A toy puppy wears a space helmet, and its face shows through this part. Datum: x from the mid-plane, y forward of the neck axis, z above the ring on which the head turns; mm.

- Closes a window 105 wide, from z 10.7 to 85.6, whose top edge dips to 74.6 in the middle.
- Goes in from behind. The helmet's front is half a superelliptic egg, 123.2 wide, z 3.8 to 108.6, 63 deep from y 0, with a 1.8 wall.
- Behind it stands a flat flange, facing forward at y 22. The nose reaches y 59.
- Clears a neck block 34 wide up to z 8, a round touch pad 19.6 across at y 49.3, z 88.2, and two 4.8 posts at x ±31, z 90.2 that run forward from y 22.
- Stays clear, and survives 50 N pushed from the front.
- 100,000 a year, for indoor play.

A child pushes on the clearest part of the toy, so it is polycarbonate, injection moulded in a polished tool. The wall is 1.25 mm.

The dome follows the helmet's inside at a gap of 0.15 mm and is larger than the window. Its top edge lies about 3 mm above the window's highest point, so it cannot come out forwards and needs no screws or cement.

Its rim ends flat at y 22.05, just ahead of the flange. A push therefore runs down the dome into the flange along most of its edge.

Three kinds of cut-out keep it off its neighbours: a notch 36 mm wide at the neck, a 23 mm scoop round the touch pad, and two 6.4 mm rounds at the posts. All lie behind the helmet's wall, as does the rim, which is where the gate belongs.

CAD program (build123d, mm):

```python
"""Visor, drawn in its place in the whole toy: forward is -Y, the neck axis stands at Y = -16, and the brief's z 0 lies at Z = 124.8."""

from bisect import bisect
from functools import cache
from itertools import accumulate
from math import copysign, cos, dist, exp, hypot, pi, radians, sin, sqrt, tan
from build123d import *

SUB, CUT_TO = Mode.SUBTRACT, Mode.INTERSECT
WALL = 1.8
SHUT_DRAFT = 4
NECK_Y = -16  # also the helmet's seam
BOSS_D = 4.8
HELMET_FRONT = (61.6, 128.6, 233.4, -63, NECK_Y, 3.6, 2.0, 2.08)
HELMET_BACK = (61.6, 128.6, 233.4, 52, NECK_Y, 2.5, 2.25, 2.08)
BROW = 213
VISOR_WALL, VISOR_TOP = 1.25, 214
FACE_RIM = -38
FACE_SCREW = (31, 215)


def point(axis, along, a, b):
    """The point that lies `along` an axis, at (a, b) in the two other axes: (y, z), (x, z) or (x, y)."""
    return Vector({"X": (along, a, b), "Y": (a, along, b), "Z": (a, b, along)}[axis])


def rod(axis, at, start, end, d, draft=0.0):
    """A round of diameter d at start, which widens toward end by its draft."""
    a, b = point(axis, start, *at), point(axis, end, *at)
    base, length = Plane(a, z_dir=b - a), abs(end - start)
    return Solid.make_cone(d / 2, d / 2 + length * tan(radians(draft)), length, base) if draft else Solid.make_cylinder(d / 2, length, base)


def grown(corners, by):
    """The same corners with each side moved outward."""
    sides = list(zip(corners, corners[1:] + corners[:1]))
    way = copysign(1, sum(a[0] * b[1] - a[1] * b[0] for a, b in sides))
    out = [(way * (b[1] - a[1]) / dist(a[:2], b[:2]), way * (a[0] - b[0]) / dist(a[:2], b[:2])) for a, b in sides]
    return [(p[0] + by * (m[0] + n[0]) / (1 + m[0] * n[0] + m[1] * n[1]), p[1] + by * (m[1] + n[1]) / (1 + m[0] * n[0] + m[1] * n[1]), *p[2:])
            for p, m, n in zip(corners, out[-1:] + out[:-1], out)]


def outline(axis, along, corners):
    """A closed outline across an axis. Points (a, b) are corners; a smooth curve runs through points (a, b, 0)."""
    spots = [point(axis, along, *p[:2]) for p in corners]
    ends = [k for k, p in enumerate(corners) if len(p) == 2]
    if not ends:
        return Wire([Edge.make_spline(spots, periodic=True)])
    runs = [(spots + spots)[i:j + 1] for i, j in zip(ends, ends[1:] + [ends[0] + len(spots)])]
    return Wire([Edge.make_line(*run) if len(run) == 2 else Edge.make_spline(run) for run in runs])


def prism(axis, corners, start, end, draft=0.0):
    """An outline drawn from start to end, which widens toward end by its draft."""
    if not draft:
        return Solid.extrude(Face(outline(axis, start, corners)), point(axis, end - start, 0, 0))
    return Solid.make_loft([outline(axis, start, corners), outline(axis, end, grown(corners, abs(end - start) * tan(radians(draft))))], ruled=True)


def rect(a0, a1, b0, b1):
    return [(a0, b0), (a1, b0), (a1, b1), (a0, b1)]


def mirrored(shape):
    return shape.mirror(Plane.YZ)


def pair(*shapes):
    return [*shapes, *map(mirrored, shapes)]


def faired(rows, count):
    """Rows at even steps along smooth curves through the given ones."""
    steps = [hypot(b[0] - a[0], max(abs(v - u) for u, v in zip(a[1:4], b[1:4]))) for a, b in zip(rows, rows[1:])]
    rates = [[(v - u) / h for u, v in zip(a, b)] for a, b, h in zip(rows, rows[1:], steps)]
    blend = lambda p, q, g, h: copysign(min(abs(p * h + q * g) / (g + h), 3 * abs(p), 3 * abs(q)), p) if p * q > 0 else 0
    slopes = [rates[0], *([blend(p, q, g, h) for p, q in zip(a, b)] for a, b, g, h in zip(rates, rates[1:], steps, steps[1:])), rates[-1]]
    run, out = [0, *accumulate(steps)], []
    for s in (run[-1] * i / (count - 1) for i in range(count)):
        k = min(bisect(run, s), len(steps)) - 1
        t, h = (s - run[k]) / steps[k], steps[k]
        out.append([(1 + 2 * t) * (1 - t) ** 2 * a + t * (1 - t) ** 2 * h * p + t * t * (3 - 2 * t) * b + t * t * (t - 1) * h * q
                    for a, b, p, q in zip(rows[k], rows[k + 1], slopes[k], slopes[k + 1])])
    return out


def section(axes, t, u0, u1, top, n0, n1, seam, lean, swells=()):
    """A D-shaped section, u0 to u1 wide on its seam. n0, n1: how full its two shoulders are (2 is an ellipse)."""
    swell = lambda u: sum(rise * exp(-((t - side * x) / wide) ** 2 - ((u - z) / tall) ** 2) for x, z, wide, tall, rise in swells for side in (-1, 1))
    place = lambda u, v: Vector(*({axes[0]: t, axes[1]: u, axes[2]: v}[k] for k in "XYZ"))
    middle, half, high = (u0 + u1) / 2, (u1 - u0) / 2, top - seam
    lean, steps = min(lean * abs(high) / half, 0.3), 10 if swells else 6

    def quarter(n, side, turn):
        r = (cos(turn) ** n + sin(turn) ** n) ** (-1 / n)
        return side * r * cos(turn) * (1 - lean * r * sin(turn)), r * sin(turn)

    turns = [k * pi / 2 / steps for k in range(steps)]
    ring = [*(quarter(n1, 1, k) for k in turns), (0, 1), *(quarter(n0, -1, k) for k in turns[::-1])]
    spots = [place(middle + half * a, seam + (high - swell(middle + half * a)) * b) for a, b in ring]
    ways = [(place(-lean * half, way * high) - place(0, 0)) * turns[1] for way in (1, -1)]
    return Wire([Edge.make_spline(spots, ways, parameters=list(range(len(spots))), scale=False), Edge.make_line(spots[-1], spots[0])])


@cache
def half_body(rows, axes, inset=0.0, past=0.0, count=24, swells=()):
    """One half of a sculpted body, lofted through rows (along, from, to, crown, fullness at from, fullness at to, seam).
    axes: the directions of along, across and crown. inset moves the whole skin inward; past lets it reach beyond its seam."""
    fine = faired(rows, 500)
    up, ball, shrunk = copysign(1, rows[1][3] - rows[1][6]), abs(inset), []
    first, last = fine[0][0], fine[-1][0]
    for row in fine[::4] + fine[-1:] if inset else ():
        t = first + inset + (row[0] - first) * (1 - 2 * inset / (last - first))
        near = [(r, sqrt(max(ball ** 2 - (r[0] - t) ** 2, 0))) for r in fine if abs(r[0] - t) <= ball + 1e-6]
        edge = lambda i, way: way * (min(way * r[i] - rise for r, rise in near) if inset > 0 else max(way * r[i] + rise for r, rise in near))
        here = fine[min(bisect(fine, [t]), len(fine) - 1)]
        shrunk.append([t, edge(1, -1), edge(2, 1), edge(3, up), *here[4:]])
    rows = faired([r for r in shrunk if r[2] - r[1] > 2 and up * (r[3] - r[6]) > 1] or rows, count)
    steep = [min(hypot(1, (b[2] - a[2]) / (b[0] - a[0])), 4) for a, b in zip(rows[:1] + rows, rows[1:] + rows[-1:])]
    return Solid.make_loft([section(axes, *r[:6], r[6] - up * past, 0.02 * s, swells) for r, s in zip(rows, steep)])


def egg(half_length, low, high, depth, seam, n_low, n_high, fullness):
    """Rows of half an egg that lies along X."""
    sizes = [cos(radians(a)) ** (2 / fullness) for a in range(-80, 81, 10)]
    places = [copysign(abs(sin(radians(a))) ** (2 / fullness), a) for a in range(-80, 81, 10)]
    middle, half = (low + high) / 2, (high - low) / 2
    return tuple((half_length * t, middle - half * s, middle + half * s, seam + depth * s, n_low, n_high, seam) for t, s in zip(places, sizes))


def helmet_body(front, inset=0.0, past=0.0):
    return half_body(egg(*(HELMET_FRONT if front else HELMET_BACK)), "XZY", inset, past)


def visor_notch():
    """It clears the neck block."""
    return prism("Y", rect(-18.5, 18.5, 119, 141), -30, -48, -SHUT_DRAFT)


with BuildPart() as visor:
    add(helmet_body(True, WALL + 0.15))
    add(prism("Y", rect(-70, 70, 120, VISOR_TOP), FACE_RIM - 0.05, -90, -1), mode=CUT_TO)
    add([helmet_body(True, WALL + 0.15 + VISOR_WALL, 1), rod("Y", (0, BROW + 1.5), -45, -80, 22, 1), visor_notch()], mode=SUB)
    add(pair(rod("Y", FACE_SCREW, -35, -70, BOSS_D + 1, 1)), mode=SUB)

result = visor.part
```
